We want the AGV's power electronics wired on the bench and slid in as one unit. 200 a year, indoors.

Datum: x from the centreline, y ahead of the wheel axle, z above the base plate.

- Mounts on 8 mm spacers, M5 screws at x ±165, y 166 and 372.
- Room: side rails at x ±180; y 150 to 425; z up to 130, but ahead of y 340 open above until the covers go on. Two things stand in it: a bar across the front from y 419.5, 24 high, which the unit must come in over, and two push buttons, 20 across, which reach back to y 392 at x ±25, z 43.
- M4 screw pairs (x, y): drives (100, 319) (140, 169); (20, 319) (60, 169); (−140, 319) (−100, 169). Converter (−60, 319) (−20, 169). Terminal block (52, 358) (−132, 354). Contactor (147, 363) (89, 349).
- An 80 mm fan at x 125 and a speaker at x −125, both centred at z 83, stand against a face at y 395, looking forward. M4 holes on a 71.5 mm square.

Air must pass behind the fan, but no finger. Units weigh 2.4 kg together.

The units need a floor, and the fan and speaker need a wall at its front edge. One bent sheet gives both. Aluminium 5052, 3 mm thick, bends well, spreads the drives' heat and easily carries 2.4 kg.

The floor is 348 mm wide, which leaves 6 mm to each rail for sliding in. The unit goes in before the covers, raised 25 mm to pass over the front bar. Its ears then reach up to z 152, but they stay ahead of y 340, where nothing is above them yet. Only two ears, each 96 mm wide, turn up at the front. The sheet between them is cut away, with a small relief beside each bend.

Each ear is pierced by 37 holes of 7.5 mm in three rings round a centre hole. They let air through and keep a finger out of the fan. The speaker's ear has the same pattern.

Every unit screws into self-clinching M4 nuts pressed in from behind. The 8 mm spacers leave room for these nuts, and nobody has to hold a nut under the panel. The panel is laser-cut and bent, and the nuts' holes are drilled.

The model, in CadQuery:

```python
"""Power panel. Here z is measured from the ground, 33 below the top of the base plate."""

import math
import cadquery as cq

CLEARANCE = 27
RELIEF = 0.5  # an edge stands back by this from the bend of a tab beside it
GRILLE_X = (125, -125)
GRILLE_Z = 116
FRAME_T = 6
FLOOR = CLEARANCE + FRAME_T
ALU_T, PANEL_SPACER, PANEL_W, PANEL_FROM, EAR_Y, EAR_X, EAR_TOP = 3, 8, 348, 155, 395, 78, 160
PANEL_TOP = FLOOR + PANEL_SPACER + ALU_T
PANEL_SCREWS = [(x, y) for x in (-165, 165) for y in (166, 372)]
GUARD_PITCH = 11
GUARD_RINGS = 3
GUARD_HOLE_D = 7.5
FAN_HOLES = [(x, y) for x in (-35.75, 35.75) for y in (-35.75, 35.75)]  # 71.5 square of the 80 mm fan frame
FOOT_L = 13
CASES = {
    "drive": (136, 70),
    "converter": (136, 70),
    "distributor": (170, 34),
    "contactor": (44, 44),
}
CLEAR = {3: 3.4, 4: 4.5, 5: 5.5, 6: 6.6, 8: 9, 10: 11}
CLINCH_HOLE = {3: 4.2, 4: 5.4, 5: 6.4}  # self-clinching nuts


def level(z):
    return cq.Workplane("XY", origin=(0, 0, z))


def upright(x, y, z, nx, ny):
    """An upright face through a point: its z points out along (nx, ny), its y up."""
    return cq.Workplane(cq.Plane((x, y, z), xDir=(-ny, nx, 0), normal=(nx, ny, 0)))


def ring_of(diameter, count, start=0):
    return [(diameter / 2 * math.cos(a), diameter / 2 * math.sin(a)) for a in (math.radians(start + 360 * k / count) for k in range(count))]


def rosette(pitch, rings):
    return [(0, 0)] + [hole for k in range(1, rings + 1) for hole in ring_of(2 * k * pitch, 6 * k)]


EAR_FACES = [upright(x, EAR_Y, GRILLE_Z, 0, 1) for x in GRILLE_X]
LENGTHWISE = cq.Location((0, 0, 0), (0, 0, 1), 90)
POWER_UNITS = {
    "right drive": ("drive", cq.Location((120, 244, PANEL_TOP)) * LENGTHWISE),
    "left drive": ("drive", cq.Location((-120, 244, PANEL_TOP)) * LENGTHWISE),
    "lift drive": ("drive", cq.Location((40, 244, PANEL_TOP)) * LENGTHWISE),
    "converter": ("converter", cq.Location((-40, 244, PANEL_TOP)) * LENGTHWISE),
    "distributor": ("distributor", cq.Location((-40, 356, PANEL_TOP))),
    "drive contactor": ("contactor", cq.Location((118, 356, PANEL_TOP))),
}


def spot(place):
    return place.toTuple()[0][:2]


def foot_holes(kind):
    length, width = CASES[kind]
    return [(way * (length + FOOT_L + 1) / 2, way * max(width / 2 - 15, 0)) for way in (-1, 1)]


def unit_screws(units):
    return [spot(place * cq.Location((x, y, 0))) for kind, place in units.values() for x, y in foot_holes(kind)]


z = PANEL_TOP - ALU_T
part = (
    cq.Workplane("YZ")
    .moveTo(PANEL_FROM, z)
    .lineTo(EAR_Y - 2 * ALU_T, z)
    .tangentArcPoint((2 * ALU_T, 2 * ALU_T))
    .lineTo(EAR_Y, EAR_TOP)
    .lineTo(EAR_Y - ALU_T, EAR_TOP)
    .lineTo(EAR_Y - ALU_T, z + 2 * ALU_T)
    .tangentArcPoint((-ALU_T, -ALU_T))
    .lineTo(PANEL_FROM, PANEL_TOP)
    .close()
    .extrude(PANEL_W / 2, both=True)
)
part = part.cut(
    cq.Workplane("XY")
    .box(2 * EAR_X, 4 * ALU_T + 2 * RELIEF, EAR_TOP, centered=(True, True, False))
    .translate((0, EAR_Y, z))
)  # leaves two ears, for fan and speaker
for face in EAR_FACES:
    part = (
        part.copyWorkplane(face)
        .pushPoints(rosette(GUARD_PITCH, GUARD_RINGS))
        .hole(GUARD_HOLE_D, ALU_T)  # keeps fingers out of the fan
        .copyWorkplane(face)
        .pushPoints(FAN_HOLES)
        .hole(CLINCH_HOLE[4], ALU_T)
    )
part = (
    part.copyWorkplane(level(PANEL_TOP))
    .pushPoints(PANEL_SCREWS)
    .hole(CLEAR[5], ALU_T)
    .copyWorkplane(level(PANEL_TOP))
    .pushPoints(unit_screws(POWER_UNITS))
    .hole(CLINCH_HOLE[4], ALU_T)
)

result = part
```
